A pool robot is switched on, and stopped, by one key on its panel. The key also keeps the water out of the switch behind it.

- Well in the polycarbonate panel: 26.2 across, 3.7 deep at its middle, with a 15 mm hole in the middle of its floor. The floor is level but the panel's top slopes, so the well is 4.8 deep at the edge toward the robot's nose and 2.4 at the edge toward its tail.
- The switch under the hole needs 5 N; its plunger begins 0.65 below the well's floor.
- At 3 m depth, 30 kPa of water must not press the switch.
- A wet finger must find the key by touch.
- Chlorinated water and sun; 30,000 pieces a year.

Water pushes on a key just as a finger does, so the flexible area must be small. I leave a web 0.7 thick between a stiff middle of radius 4.9 and the seat's edge at 7.6. The push that reaches the stem is 30 kPa × π/3 × (7.6² + 7.6 × 4.9 + 4.9²), or 3.7 N. The switch needs 5 N, so it stays open at 3 m, with 1.3 N to spare.

The rest of the disc, out to 13, is solid and lies flat on the well's floor. That gives a ring over 5 mm wide to glue and seal. TPU is soft enough for the web, and it bonds to polycarbonate more readily than silicone does.

The middle rises to 4.6, with a groove round it for the finger to feel. That is nearly a millimetre above the line of the panel's slope: 0.2 below the well's deep edge, and 2.2 above its shallow one. The stem ends 0.65 below the seat, at the plunger. It is a plain round moulding, parted under its rim.

The part in build123d (millimetres):

```python
"""Button. A soft key whose stem reaches a tact switch of 5 N. Its web is so small that 3 m of water press it with only 3.7 N."""

from build123d import *

BUTTON_D = 26


def outline(points, radii=0):
    """A polygon with one radius, or one for each corner."""
    with BuildSketch() as sketch:
        turning = sum(a[0] * b[1] - a[1] * b[0] for a, b in zip(points, [*points[1:], points[0]]))
        Polygon(*(points if turning > 0 else points[::-1]), align=None)
        for point, radius in zip(points, radii if isinstance(radii, (list, tuple)) else [radii] * len(points)):
            if radius:
                fillet(sketch.vertices().sort_by_distance((*point, 0))[0], radius)
    return sketch.sketch


def turned(points, radii=0):
    """A profile in (r, z), turned about z."""
    return Solid.revolve(outline(points, radii).face().moved(Plane.XZ.location), 360, Axis.Z)


with BuildPart() as button:
    add(turned([(0, -0.65), (2.2, -0.65), (2.6, 1.2), (7.6, 1.2), (7.8, 0), (BUTTON_D / 2, 0), (BUTTON_D / 2, 3.4), (11.6, 3.4), (10.4, 1.9),
                (4.9, 1.9), (4.6, 4), (3, 4.5), (0, 4.6)]))

result = button.part
```
